A lifting column carries a robot arm and is anchored to factory floors. This piece joins the column to the floor. Datum: column axis, floor level.

- Lower tube: 163 mm square, stands on top, with M8 threads in its end at (±72, ±72).
- Drive deck: four posts of 13 mm at (±67, ±45), pulled down by M6 cap screws from below with 12 mm washers, 1.6 thick. The posts must be able to shift 1.2 mm each way before tightening.
- Floor: M8 anchors. Some will meet reinforcement, so offer spare places. Nothing may stand out below.
- Load: 80 kg, and a tilting moment of 1500 N m from any side in an emergency stop.
- Room: 350 x 350 mm.
- Damp floors, rough handling. 300 a year.

The job is a flat, stiff plate with holes, so it is laser-cut from S235, then drilled, countersunk and painted. No tool is needed.

It is 315 mm square, which leaves room outside the tube for three anchor holes of 11 mm on each side, 140 mm from the axis. Twelve places let a fitter skip a bad one. Three anchors share 1500 N m / 0.28 m = 5.4 kN. At the tube's face the plate then bends with 5.4 kN x 58.5 mm, about 27 MPa, so strength doesn't set the thickness.

The deck screws do. Head and washer need 7.6 mm, so their seats are 8 deep, and 15 mm of plate leaves 7 under them. Their holes are 8.4 mm for the 1.2 mm of shift, and the seats 15 mm wide so that the washers can follow. The tube's M8 screws are countersunk flush from below.

CAD program (FreeCAD, mm):

```python
"""Foot."""

import FreeCAD as App
import Part
from FreeCAD import Vector

CLEAR = {2.5: 2.9, 3: 3.4, 4: 4.5, 5: 5.5, 6: 6.6, 8: 9, 10: 11}
TUBE_PORTS = (72, 61.5, 51)
FOOT, FOOT_SIZE, FOOT_ANCHOR = 15, 315, 140
DECK_POSTS = [(x, y) for x in (-67, 67) for y in (-45, 45)]
DECK_FLOAT, DECK_SCREW_SEAT = 1.2, 8  # the deck's screws have this much room each way in the foot


def square_of(half):
    return [(x, y) for x in (-half, half) for y in (-half, half)]


def drilled(at, d, depth):
    """A round cutter from just below the underside up to depth."""
    return Part.makeCylinder(d / 2, depth + 0.2, Vector(*at, -0.2))


def clearance(at, m, depth):
    """The cutter of a through hole for a countersunk screw, its head at the underside."""
    r = CLEAR[m] / 2
    sink = round(2.24 * m, 2)
    profile = section([(0, -0.2), (sink / 2 + 0.2, -0.2), (r, sink / 2 - r), (r, depth + 0.2), (0, depth + 0.2)])
    cutter = profile.revolve(Vector(0, 0, 0), Vector(0, 0, 1), 360)
    return cutter.translated(Vector(*at, 0))


def section(profile):
    """Half the section of a round piece, from its corners (radius, z)."""
    points = [Vector(r, 0, z) for r, z in profile]
    return Part.Face(Part.makePolygon(points + points[:1]))


def foot_holes():
    return [*(clearance(p, 8, FOOT) for p in square_of(TUBE_PORTS[0])),
            *(drilled(p, 6 + 2 * DECK_FLOAT, FOOT + 0.2) for p in DECK_POSTS),
            *(drilled(p, 15, DECK_SCREW_SEAT) for p in DECK_POSTS)]


foot = Part.makeBox(FOOT_SIZE, FOOT_SIZE, FOOT, Vector(-FOOT_SIZE / 2, -FOOT_SIZE / 2, 0))
foot = foot.makeFillet(15, [e for e in foot.Edges if e.BoundBox.ZLength > FOOT / 2])

anchors = []  # twelve M8 anchors
for side in (-FOOT_ANCHOR, FOOT_ANCHOR):
    for along in (-110, 0, 110):
        anchors += [drilled(p, 11, FOOT + 0.2) for p in ((side, along), (along, side))]

foot = foot.cut(anchors)
foot = foot.cut(foot_holes())

result = foot
Part.show(result)
```
